The last shaft of a robot car's gearmotor carries the wheel at one end and an encoder disc at the other. z runs along it from its middle, toward the wheel.

- 36.8 mm from tip to tip. Wheel end by hobby standard: 5.4 mm round, flats 3.6 mm apart. The wheel's hub stops at z = 10.5 and its socket is 8.4 mm deep.
- Disc: 2 mm thick, to stop at z = −16. Its socket is 4.9 × 3.7 mm, with grip ribs 4.70 apart.
- Plain ABS bores: z = −9.7 to −1.3, 5.57 widening to 5.74 mm; z = 7.9 to 9.7, 5.6 mm.
- A loose idler turns on the shaft from z = −1.2 to 4.9, in a bore of 5.74 to 5.87 mm.
- A nylon pinion drives it: 13 teeth, module 0.5, 20°, shift +0.3, 11.25 mm away, z = 4.6 to 7.8. Reduction 32/13.
- Loads: 78 N mm at stall; from the wheel 7.4 N at z = 28, with 5.2 N along z at the tread, 32.5 mm from the axis.
- 80,000 a year.

Gear and shaft are one acetal moulding, so no joint between them has to carry the 78 N mm. Acetal also runs in ABS bores without bushes.

The gear has 32 teeth, shift −0.3, from z = 5.0 to 7.6. A thin collar of 7.7 mm takes the outward thrust against the case; inward thrust goes from the gear's face through the idler to the case. From the gear, both journals taper by 0.6° a side as mould draft, down to 5.4 mm where the flats begin. The bores follow that taper with about 0.15 mm of play.

The flats are 7.9 mm long at each end, 0.5 less than the wheel's socket, so the hub seats on the shoulder. The last 2.4 mm of the inner end is 4.8 mm round and gives the disc its stop.

A hole of 1.6 mm, widening toward the ends, runs right through and thins the section. The shaft is weakest at the wheel's shoulder: (7.4 × 17.5 + 5.2 × 32.5) / 9.65 mm³ = 31 MPa, about half of acetal's strength.

The part in FreeCAD (millimetres):

```python
"""Output shaft."""

import math
import FreeCAD as App
import Part
from FreeCAD import Vector

FINE_DRAFT = 0.6  # degrees a side, on the journals and the hole
MOTOR_X = 39
CROSS_X = 22
DISC_T = 2  # thickness of the encoder disc
BOSS_D = 7.7
END_PLAY = 0.1
LEAD_IN = 0.3
MODULE, PRESSURE_ANGLE, BACKLASH, TIP_LAND = 0.5, 20, 0.1, 0.2
ADDENDUM, TIP_CLEARANCE = 1.2, 0.2  # in modules
OUTPUT_WHEEL = (32, -0.3)
CROWN_Z = (-4.1, -2.75, -1.65, 2.9)  # web, roots, tips, end of its pinion
IDLER_Z = (-1.2, 0.6, 4.9)  # wheel, pinion, its end
SECOND_Z = (CROWN_Z[-1] + END_PLAY, 4.6, 7.8)  # wheel, pinion, its end
OUTPUT_Z = (IDLER_Z[-1] + END_PLAY, 7.6, SECOND_Z[-1])  # wheel, collar, its end
SHAFT_D, SHAFT_AF, SHAFT_L, SHAFT_FLAT_L = 5.4, 3.6, 36.8, 7.9
SHAFT_CORE_D = 1.6
DISC_SEAT_D = 4.8  # the inner end steps down under the disc, which stops on that shoulder
WHEEL_SEAT = SHAFT_L / 2 - SHAFT_FLAT_L
DISC_SEAT = CROSS_X + DISC_T / 2 - MOTOR_X  # the disc's stop; from the car's centreline, the disc's middle is at CROSS_X and the shaft's at MOTOR_X


def slope(degrees):
    return math.tan(math.radians(degrees))


def flatted(diameter, across_flats):
    """A circle with two flats, which face +y and -y."""
    r, y = diameter / 2, across_flats / 2
    x = math.sqrt(r**2 - y**2)
    return Part.Face(Part.Wire([
        Part.Arc(Vector(x, -y, 0), Vector(r, 0, 0), Vector(x, y, 0)).toShape(),
        Part.LineSegment(Vector(x, y, 0), Vector(-x, y, 0)).toShape(),
        Part.Arc(Vector(-x, y, 0), Vector(-r, 0, 0), Vector(-x, -y, 0)).toShape(),
        Part.LineSegment(Vector(-x, -y, 0), Vector(x, -y, 0)).toShape(),
    ]))


def core_pin(diameter, tip, root):
    """The room of a drafted pin along z, which has this diameter at its tip."""
    length = abs(root - tip)
    return Part.makeCone(diameter / 2, diameter / 2 + length * slope(FINE_DRAFT), length,
                         Vector(0, 0, tip), Vector(0, 0, root - tip))


def half_tooth_angle(gear, radius):
    """Half the angle that an involute tooth takes up at this radius; below the base circle its flanks are radial."""
    teeth, shift = gear
    pressure = math.radians(PRESSURE_ANGLE)
    there = math.acos(min(1, MODULE * teeth / 2 * math.cos(pressure) / radius))
    thickness = MODULE * (math.pi / 2 + 2 * shift * math.tan(pressure)) - BACKLASH / 2
    return thickness / (MODULE * teeth) + math.tan(pressure) - pressure - math.tan(there) + there


def spur_outline(gear, addendum=ADDENDUM):
    """Involute teeth with round roots, one of them on +x."""
    teeth, shift = gear
    pitch = MODULE * teeth / 2
    root, foot, tip = [pitch + MODULE * (shift + height) for height in (-addendum - TIP_CLEARANCE, -addendum, addendum)]
    while 2 * tip * half_tooth_angle(gear, tip) < TIP_LAND:
        tip -= 0.01
    start = max(foot, pitch * math.cos(math.radians(PRESSURE_ANGLE)))
    middle = 0.6 * start + 0.4 * tip

    def point(side, radius, turn=0):
        angle = turn + side * half_tooth_angle(gear, radius)
        return Vector(radius * math.cos(angle), radius * math.sin(angle), 0)

    up = [Part.Arc(point(-1, start), point(-1, middle), point(-1, tip))]
    down = [Part.Arc(point(1, tip), point(1, middle), point(1, start))]
    if start > foot:
        up = [Part.LineSegment(point(-1, foot), point(-1, start))] + up
        down = down + [Part.LineSegment(point(1, start), point(1, foot))]
    land = Part.LineSegment(point(-1, tip), point(1, tip))
    gap = Part.Arc(point(1, foot), point(0, root, math.pi / teeth), point(-1, foot, 2 * math.pi / teeth))
    tooth = up + [land] + down + [gap]
    return Part.Face(Part.Wire([
        curve.toShape().rotated(Vector(0, 0, 0), Vector(0, 0, 1), 360 * i / teeth)
        for i in range(teeth) for curve in tooth
    ]))


teeth, ends, disc_seat = spur_outline(OUTPUT_WHEEL), flatted(SHAFT_D, SHAFT_AF), flatted(DISC_SEAT_D, SHAFT_AF)

shaft = ends.translated(Vector(0, 0, DISC_SEAT)).extrude(Vector(0, 0, SHAFT_L / 2 - DISC_SEAT))
inner_end = disc_seat.translated(Vector(0, 0, -SHAFT_L / 2)).extrude(Vector(0, 0, DISC_SEAT + SHAFT_L / 2))
shaft = shaft.fuse(inner_end).removeSplitter()
shaft = shaft.makeChamfer(LEAD_IN, [e for e in shaft.Edges if abs(abs(e.CenterOfMass.z) - SHAFT_L / 2) < 1e-5])

journals = [core_pin(SHAFT_D, end * WHEEL_SEAT, OUTPUT_Z[1]) for end in (1, -1)]  # drafted from the gear
collar = Part.makeCylinder(BOSS_D / 2, OUTPUT_Z[2] - OUTPUT_Z[1], Vector(0, 0, OUTPUT_Z[1]))  # thrust collar
wheel = teeth.translated(Vector(0, 0, OUTPUT_Z[0])).extrude(Vector(0, 0, OUTPUT_Z[1] - OUTPUT_Z[0]))
shaft = shaft.multiFuse(journals + [collar, wheel]).removeSplitter()

for end in (1, -1):
    shaft = shaft.cut(core_pin(SHAFT_CORE_D, 0, end * SHAFT_L / 2))

result = shaft.removeSplitter()
Part.show(result)
```
